- One of a pair of masses that hang below a table's axle and swing it back upright. Each must weigh at least 3.4 kg, with its centre on the carrying rod's axis.
- Datum: the side face of the block that it bears on, and the rod's axis, which is horizontal and square to that face.
- Rod: 16 mm h8, standing 37.3 mm out of the face, with a 5 mm cross hole 29 mm from the face.
- A slotted spring pin, 5 x 40 mm, goes through that hole from below. It must come out for repair, and no hole may show from above.
- The axle is parallel to the rod, 101.6 mm above it. The floor is 50.8 mm below the rod. Keep 10 mm off the floor at any angle of swing.
- A wheel's rim begins 123.8 mm out from the face.
- Load: its own weight. Dry rooms.
- 50 needed a year.

Mass close to the floor is the whole task, so I want a dense, cheap shape to swing: a plain mild steel cylinder around the rod, turned over its full length in one chucking so that no step shows, then oiled.

At 74 mm across and 114 mm long it weighs about 3.75 kg after drilling. Its farthest point is 138.6 mm from the axle, so it clears the floor by 13.8 mm at every angle, and it stops almost 10 mm short of the rim.

The bore is reamed to 16.03 mm for 39 mm, and the rod slides in with retaining compound. The pilot hole runs on to 46 mm and leaves room for trapped air and spare compound.

The pin's hole is blind, 51 mm deep from below, so the upper side stays whole. The pin sits 10 mm under the surface in a recess 14 mm wide and 18 mm deep, which leaves 8 mm of it free for a puller.

CAD program (CadQuery, mm):

```python
"""Weight. Origin in the face that bears on the block; the pin enters from -y."""

from math import radians, tan
import cadquery as cq

BOND = 0.03  # axle and cross rod keep their ground stock size, h8, so their bores take a reamer so much over: 0.03 to 0.08 of play
LEAD = 0.5  # lead-in of the bore, and the chamfer on the weight's outer edges
DRILL_POINT = 118
ROD_D = 16  # carries both weights through the block's foot; each bends it with 2.1 N m, or 5 MPa
WEIGHT_D = 74
WEIGHT_L = 114
WEIGHT_BORE_L = 39  # reamed
WEIGHT_PILOT_D = 15.75
WEIGHT_PILOT_L = 46  # leaves room behind the rod for air and spare compound
WEIGHT_PIN = (5, 40, 1)  # from below, in a blind hole that leaves the weight's upper side whole; it shears at 17 kN
WEIGHT_PIN_IN = 29  # from the weight's inner face
WEIGHT_PIN_SUNK = 10  # its end, under the weight's surface
WEIGHT_PIN_RECESS = (14, 18)  # diameter and depth; the pin's end stands free in it, so that a puller can grip it
PIN_SHORT = 1  # a blind pin stops so far short of its hole's end


def drilled(d, depth):
    """A blind hole with its drill point, going down from the origin."""
    tip = depth + d / 2 / tan(radians(DRILL_POINT / 2))
    return (
        cq.Workplane("XZ")
        .polyline([(0, 0), (d / 2, 0), (d / 2, -depth), (0, -tip)])
        .close()
        .revolve(360, (0, 0, 0), (0, 1, 0))
    )


def pin_hole(pin, recess, sunk=0):
    """The blind hole for that pin, with the recess round its end."""
    return drilled(pin[0], sunk + pin[1] + PIN_SHORT).union(drilled(*recess))


pilot = drilled(WEIGHT_PILOT_D, WEIGHT_PILOT_L)
pin = (
    pin_hole(WEIGHT_PIN, WEIGHT_PIN_RECESS, WEIGHT_PIN_SUNK)
    .rotate((0, 0, 0), (1, 0, 0), 90)
    .translate((0, -WEIGHT_D / 2, -WEIGHT_PIN_IN))
)
weight = (
    cq.Workplane("XY")
    .circle(WEIGHT_D / 2)
    .extrude(-WEIGHT_L)
    .edges("%CIRCLE")
    .chamfer(LEAD)
    .faces(">Z")
    .workplane()
    .hole(ROD_D + BOND, WEIGHT_BORE_L)
    .faces(">Z")
    .edges(cq.selectors.RadiusNthSelector(0))
    .chamfer(LEAD)
    .cut(pilot)
    .cut(pin)
)

result = weight
```
